A robot's forearm is screwed metal to metal onto its elbow piece, and this part keeps dust and splashes out of the gap that remains round the outside. The gap is 0.7 mm high and runs from the elbow piece's 54 mm pilot out to the forearm's 64.4 mm rim; the part carries no load, must not hold the metal faces apart, and is needed 1,000 times a year.

The metal seat fixes the gap, so the seal has to give way easily. A hard gasket could keep the forearm from seating. I use closed-cell foam 1 mm thick, which the 0.7 mm gap squeezes by 30%.

The ring is 54.2 mm inside, so it slips over the pilot with 0.1 mm of play all round, and 64.4 mm outside, flush with the rim. That gives a sealing face 5.1 mm wide. It's a flat shape, so a laser cuts it from sheet and no tool has to be paid for.

The model, in FreeCAD:

```python
"""Forearm gasket."""

import FreeCAD as App
import Part
from FreeCAD import Vector

EDGE = 0.3                # chamfer at thin rims
THIN_GASKET = 1
FOREARM_ROOT = 32.5
LINK_PILOT = 27

outer = Part.makeCylinder(FOREARM_ROOT - EDGE, THIN_GASKET)
inner = Part.makeCylinder(LINK_PILOT + 0.1, THIN_GASKET)

result = outer.cut(inner)
Part.show(result)
```
